A reciprocating rod passes from a refrigerator's cylinder into its crankcase, and you are to seal it. The rod is ground to 11.95 mm and moves 25 mm each way, 72 times a minute. The pressure across the seal reaches 15 bar. It runs in helium near room temperature with no oil or grease, and should last 12,000 hours.

Depths are from the inner face of the gland that closes the seal's chamber. The chamber is 20 mm in diameter down to 4 mm, then 15 mm in diameter down to 5.4 mm, where it ends in a shoulder round a 12.5 mm rod hole. The gland's own hole is also 12.5 mm. An O-ring of 14.6 × 3 mm already lies in the wide part when your piece is pushed in from the gland side, and it supplies the closing force. It should be squeezed about 20%. Fitting the piece the wrong way round must be impossible. One per machine, 500 a year.

The rod would wear a bare O-ring quickly when dry: 60 mm/s for 12,000 hours is about 2,600 km. So the O-ring stays still and presses a plain sleeve on the rod. The sleeve is UHMW-PE, which slides dry, wears slowly and is soft enough to be closed by the O-ring. It is turned from rod.

The outside is 15.2 mm. In the 20 mm chamber that leaves 2.4 mm for the 3 mm O-ring, a squeeze of 20%. The bore is 12.02 mm when free, 0.07 mm over the rod, and the O-ring takes that up.

The length of 5.3 mm leaves 0.1 mm of end play. Both ends taper at 20 degrees over 1.8 mm, down to 13.9 mm, so either opens the O-ring instead of cutting it. Where the chamber narrows to 15 mm the taper has already brought the sleeve to 14.8 mm, and it goes in. A square end, at 15.2 mm, would catch there by only 0.1 mm a side. That wouldn't make wrong fitting impossible: the gland is screwed in, and can squeeze so soft a sleeve the 1.3% that lets it into the 15 mm part. So the two ends are alike, and either may go in first.

Between the tapers 1.7 mm of full diameter is left. The squeezed O-ring is about 3.4 mm wide in a room of 4 mm, so its middle lies 1.7 to 2.3 mm from the gland. There it meets the full diameter, or at worst the first 0.2 mm of the taper, where the gap is 2.47 mm and the squeeze still over 17%.

The model, in CadQuery:

```python
"""Cap seal."""

from math import radians, tan
import cadquery as cq

CAP_SEAL = (12.02, 15.2, 5.3)
SEAL_NOSE_L, SEAL_NOSE_ANGLE = 1.8, 20


def turned(*profile):
    """A body of revolution about z, from (diameter, z) corners."""
    return (
        cq.Workplane("XZ")
        .polyline([(d / 2, z) for d, z in profile])
        .close()
        .revolve(360, (0, 0), (0, 1))
    )


bore, d, length = CAP_SEAL
tip = d - 2 * SEAL_NOSE_L * tan(radians(SEAL_NOSE_ANGLE))

# both ends taper alike, so that either may go in first
result = turned((bore, 0), (tip, 0), (d, SEAL_NOSE_L), (d, length - SEAL_NOSE_L), (tip, length), (bore, length))
```
